Two of these steer a towed river boat from its stern, so 300 are made a year. Each turns on a 9.9 mm shank, 76 mm above the keel and 66 mm forward of the transom, with one face against the hull's flat side. A disc spring 20 mm across presses on the other face with 620 N, and this friction alone holds the fin down. The shank's length will be matched to the fin, whose thickness must hold within 0.05 mm. The fin should reach at least 60 mm below the keel and, while it is down, no more than 60 mm behind the transom. It strikes stones and branches: allow for 50 N sideways at the tip.

Acetal sheet slides on the hull without seizing, takes up little water and can be faced to the 0.05 mm that the spring needs. Routing it from sheet needs no tool.

The top is a round ear of 24 mm. With its edges rounded 1.5 mm, 21 mm stays flat, just enough for the 20 mm spring. The 10 mm bore leaves 0.1 mm of play on the shank.

The knock settles the thickness. 50 N at 151 mm is 7.6 N m, and across the bore only 14 mm of width is left. At 8 mm thick that gives 50 MPa; at 6 mm it would be 90, beyond acetal's yield.

Below the ear the blade widens aft, reaching 46 mm behind the transom and 75 mm under the keel. Most of its area is thus behind the pivot, and its sloping front edge sheds weed. An 18 mm radius blends ear and blade.

The part in build123d (millimetres):

```python
"""Fin. The origin is the pivot's axis; x points forward and y up."""

from build123d import *

FIN_T, FIN_EAR, FIN_DEPTH, FIN_EDGE = 8, 12, 151, 1.5  # faced to 0.05; a knock of 50 N at the tip gives about 50 MPa in the ear
FIN_BORE = 10
FIN_LINE = ((FIN_EAR, -58, 60), (-48, -FIN_DEPTH, 20), (-106, -FIN_DEPTH, 10), (-112, -31, 6), (-FIN_EAR, -17, 18))


def corner(sketch, x, y):
    return sketch.vertices().sort_by_distance((x, y, 0))[0]


def fin_outline():
    with BuildSketch() as outline:
        Polygon((-FIN_EAR, 0), *[(x, y) for x, y, _ in reversed(FIN_LINE)], (FIN_EAR, 0), align=None)
        for x, y, radius in FIN_LINE:
            fillet(corner(outline, x, y), radius)
        Circle(FIN_EAR)
    return outline.sketch


outline = fin_outline()
with BuildPart() as fin:
    extrude(outline, FIN_T, dir=(0, 0, 1))
    fillet(fin.faces().filter_by(Axis.Z).edges(), FIN_EDGE)
    Hole(FIN_BORE / 2)

result = fin.part
```
